Design the axle that holds a small plastic wheel in its sheet-metal bracket.

Starting at the bracket's outer face, there is a 0.8 mm cheek, a 5.7 mm gap and a second 0.8 mm cheek, 7.3 mm in all. Both cheeks have 2.75 mm holes. The wheel's hub is 5.2 mm wide with a 2.8 mm bore, and must go on turning freely on your part.

The load is 5 N in the middle. The axle goes in after the bracket has been plated, from the outer side, with a hand press and no screws or glue. It must never come out, and must not squeeze the cheeks together. Room is 1.5 mm beyond the outer face and 1 mm beyond the inner one. It gets damp in bathrooms. The yearly number is 800,000.

A semi-tubular rivet needs one stroke and stays in for good. The shank is 2.5 mm, free in the cheeks and in the wheel. At 5 N it sees only 5 x 5.7 / 4 / 1.53 = 5 MPa, so the holes set the size and not the strength.

The outer end is a low dome, 6.2 mm across and 1.1 high, which covers the hole. That is 2.5 times the shank, within reach of cold heading in soft C10C steel.

The inner end is hollow, with a 1.7 mm bore that leaves a 0.4 mm wall. This rolls over easily to a 3.8 mm collar, 0.6 mm thick and wider than the hole by 0.5 mm all round. The press closes to a fixed height, so the collar forms 7.3 mm under the head and the cheeks keep their gap. Barrel-plated nickel protects it, and is ductile enough to be rolled.

The part in CadQuery (millimetres):

```python
"""Rivet. Semi-tubular rivet, its head on z = 0. With a tail length, the blank before the tail is rolled over."""

import math

import cadquery as cq

FORK_W = 7.3
RIVET_D, HEAD_D, HEAD_RIM, HEAD_H, TAIL_D, TAIL_H, TAIL_R = 2.5, 6.2, 0.4, 1.1, 3.8, 0.6, 0.45
TAIL_BORE, TAIL_DEPTH = 1.7, 1
tail = 0

shank, bore, end = RIVET_D / 2, TAIL_BORE / 2, -FORK_W - (tail or TAIL_H)

# the dome is a sphere centred on the axis; its arc's midpoint lies at half the angle
rise = HEAD_H - HEAD_RIM
dome_r = ((HEAD_D / 2) ** 2 + rise**2) / (2 * rise)
half = math.asin(HEAD_D / 2 / dome_r) / 2
dome_mid = (dome_r * math.sin(half), HEAD_H - dome_r * (1 - math.cos(half)))

section = (
    cq.Workplane("XZ")
    .moveTo(0, HEAD_H)
    .lineTo(0, TAIL_DEPTH - FORK_W)
    .lineTo(bore, TAIL_DEPTH - FORK_W)
)
if tail:
    section = section.lineTo(bore, end).lineTo(shank, end)
else:
    section = (
        section.lineTo(bore, end + TAIL_R)
        .tangentArcPoint((bore + TAIL_R, end), relative=False)
        .lineTo(TAIL_D / 2 - TAIL_R, end)
        .tangentArcPoint((TAIL_D / 2, end + TAIL_R), relative=False)
        .lineTo(TAIL_D / 2, -FORK_W)
        .lineTo(shank, -FORK_W)
    )

rivet = (
    section.lineTo(shank, 0)
    .lineTo(HEAD_D / 2, 0)
    .lineTo(HEAD_D / 2, HEAD_RIM)
    .threePointArc(dome_mid, (0, HEAD_H))
    .close()
    .revolve(360, (0, 0, 0), (0, 1, 0))
)

result = rivet
```
